We need the housing for the input shaft of a belt axis. Measure from the shaft axis and the belt's middle plane.

The shaft runs in two 6202 bearings (15 × 35 × 11 mm), whose inner faces stand 12.4 mm either side of the middle. Between them turns a pulley with flanges 34 mm across. A 35 × 5 mm seal closes one side, a cap of the same size the other, both flush with faces 30 mm from the middle. The belt loads the shaft with up to 890 N.

A fixed block lies 20 mm from the axis. It has two pockets, 11.7 wide, 13.6 high and 12.3 mm deep, at ±17.6 mm, floors 7.5 mm below the axis, with M4 screws coming up at ±15.4 mm, 8 mm in. The belt, 20 mm wide plus 0.5 mm wander a side, enters there at 14.0 to 15.9 mm above and below the axis.

Motors bolt to four M4 on a 32 mm square. Customers choose the shaft side, from one stock part. The shaft must come out for service. The machine's mounting plane is 22.3 mm below the axis. 500 a year.

Bearings, seal, cap and flanged pulley all fit a 35 mm circle, so the housing gets one plain 35 mm bore from side to side. It is finished in one pass, which keeps both bearing seats in line, and the 34 mm flanges pass through it.

A circlip groove, 37 mm across and 1.6 mm wide, lies outside each bearing. With the belt drawn out, and the clip and the seal or cap off one side, the shaft slides out complete. Both sides have the same groove and the same four M4 threads, 8 mm deep, so one part serves either hand.

I mill it from 6061-T6 bar, 60 × 54 × 43 mm, and anodise it. The bore leaves 3.2 mm above, 4.8 mm below and 2.5 mm toward the block. Two tenons, 11.6 × 13.5 × 12 mm, enter the pockets and are tapped M4 from below; the belt holds the faces together. Two slots 5 mm high run 16.5 mm in from the joint face and open into the bore for the belt.

The model, in CadQuery:

```python
"""Drive housing."""

import cadquery as cq

AXIS_Z = 22.3
LEAD = 0.3  # lead-in at the mouth of each tapped or reamed hole
PITCH = {3: 0.5, 4: 0.7, 5: 0.8, 6: 1.0, 8: 1.25}
CORE = {3: 2.5, 4: 3.3, 5: 4.2, 6: 5.0, 8: 6.8}
BEAM_W = 60
BEAM_H = 40
TOP, BOTTOM = BEAM_H - AXIS_Z, -AXIS_Z
LIP_T = 1.3
BELT_WAY = TOP - LIP_T  # the belt runs under this height all along
PASSAGE_W = 5
PASSAGES = [(BELT_WAY - PASSAGE_W / 2, 25), (-14.5, 24)]  # height and length: each is 1 clear of the flanges' track
HOUSING_H, HOUSING_FRONT, HOUSING_BACK, HOUSING_EDGE = 43, 22, 20, 0.5
BORE_D, BORE_LEAD, PASSAGE_DEPTH = 35, 0.5, 16.5  # both passages open into the bore, in which the pulley runs
TENON_X, TENON_W, TENON_FLOOR, TENON_H, TENON_L, TENON_R = 17.6, 11.6, -7.5, 13.5, 12, 2.7
HOUSING_SCREWS = [(x, 8) for x in (-15.4, 15.4)]  # from the joint face
FLANGE_PITCH, FLANGE_THREAD = 32, 8
SEAL_T = 5
CLIP_GROOVE_D = 37
CLIP_GROOVE_W = 1.6


def reamed(workplane, points, d, depth=None, lead=LEAD):
    return workplane.pushPoints(points).cskHole(d, d + 2 * lead, 90, depth)


def tapped(workplane, points, size, depth):
    """A thread to that depth, its core hole three pitches deeper."""
    threads = reamed(workplane, points, size, depth)
    return threads.pushPoints(points).hole(CORE[size], depth + 3 * PITCH[size])


def belt_passages():
    passages = cq.Workplane("XZ", origin=(0, HOUSING_BACK, 0))
    for z, length in PASSAGES:
        passages = passages.pushPoints([(0, z)]).slot2D(length, PASSAGE_W)
    return passages.extrude(PASSAGE_DEPTH)


def tenons():
    """The two tenons; they share their floor."""
    return (
        cq.Workplane("XZ", origin=(0, HOUSING_BACK, TENON_FLOOR + TENON_H / 2))
        .pushPoints([(-TENON_X, 0), (TENON_X, 0)])
        .rect(TENON_W, TENON_H)
        .extrude(-TENON_L)
        .edges("|Y")
        .fillet(TENON_R)
        .faces(">Y")
        .edges()
        .chamfer(BORE_LEAD)
    )


FLANGE_HOLES = [(a * FLANGE_PITCH / 2, b * FLANGE_PITCH / 2) for a in (-1, 1) for b in (-1, 1)]

part = (
    cq.Workplane("XY")
    .box(BEAM_W, HOUSING_FRONT + HOUSING_BACK, HOUSING_H, centered=(True, False, False))
    .translate((0, -HOUSING_FRONT, BOTTOM))
    .faces("<Y")
    .edges()
    .chamfer(HOUSING_EDGE)
    .union(tenons())
)
tenon_floor = part.copyWorkplane(cq.Workplane("YX", origin=(0, HOUSING_BACK, TENON_FLOOR)))
part = reamed(tenon_floor, [(y, x) for x, y in HOUSING_SCREWS], 4)
part = part.cut(belt_passages())
for side in (">X", "<X"):  # both sides alike: with a circlip out, the shaft slides out with its bearings, and goes back either way round
    part = reamed(part.faces(side).workplane(origin=(0, 0, 0)), [(0, 0)], BORE_D, lead=BORE_LEAD)
    part = (
        part.faces(side)
        .workplane(offset=-SEAL_T, origin=(0, 0, 0))
        .circle(CLIP_GROOVE_D / 2)
        .cutBlind(-CLIP_GROOVE_W)
    )
    part = tapped(part.faces(side).workplane(origin=(0, 0, 0)), FLANGE_HOLES, 4, FLANGE_THREAD)

result = part
```
